We need a bearing ring that keeps an aluminium piston from touching its barrel. The piston is 79 mm in diameter; the groove for the ring has a 77 mm floor, is 7 mm wide and has solid lands on both sides, so the ring must get in over them. The barrel is 80 mm inside, honed, hard anodised and greased once for life.

Side load on the ring is up to 255 N, at speeds up to 0.5 m/s, over 101 mm of stroke. The lip seals beside it do the sealing; air may pass the ring. Temperature runs from -20 to 80 °C. One per cylinder, 20,000 a year.

Acetal slides well on a greased anodised bore, and the load is small: 255 / (80 x 6.8) = 0.5 MPa. The ring is injection-moulded in one piece with a 2 mm split, so it springs open over the 79 mm lands.

The split also takes up heat. From 20 to 80 °C acetal grows about 1.3 mm more round the circumference than the aluminium does, so the gap stays open.

The ring is 6.8 mm wide, 0.2 mm less than its groove, and 1.4 mm thick at mid-width. Its outside is 79.8 mm there, 0.1 mm clear of the bore all round. When it is pressed against the barrel, the piston's metal still stands 0.4 mm off.

Inside and outside have 0.5° of draft both ways from the middle, where the mould parts. The load therefore starts on the middle of the ring.

CAD program (FreeCAD, mm):

```python
"""Guide ring. Split, so that it springs over the piston's lands."""

from math import radians, tan

import FreeCAD as App
import Part
from FreeCAD import Vector

BORE = 80
GUIDE_D = 77
GUIDE_W = 7
GUIDE_PLAY = 0.2
GUIDE_GAP = 2
GUIDE_DRAFT = 0.5


def lean(length, angle):
    return length * tan(radians(angle))


half, outer = (GUIDE_W - GUIDE_PLAY) / 2, BORE - GUIDE_PLAY
taper = 2 * lean(half, GUIDE_DRAFT)

# (diameter, z) points
points = [
    (GUIDE_D, 0),
    (GUIDE_D + taper, -half),
    (outer - taper, -half),
    (outer, 0),
    (outer - taper, half),
    (GUIDE_D + taper, half),
]
profile = Part.makePolygon([Vector(d / 2, 0, z) for d, z in points + points[:1]])
ring = Part.Face(profile).revolve(Vector(0, 0, 0), Vector(0, 0, 1), 360)
ring = ring.cut(
    Part.makeBox(BORE, GUIDE_GAP, GUIDE_W, Vector(0, -GUIDE_GAP / 2, -GUIDE_W / 2))
)

result = ring
Part.show(result)
```
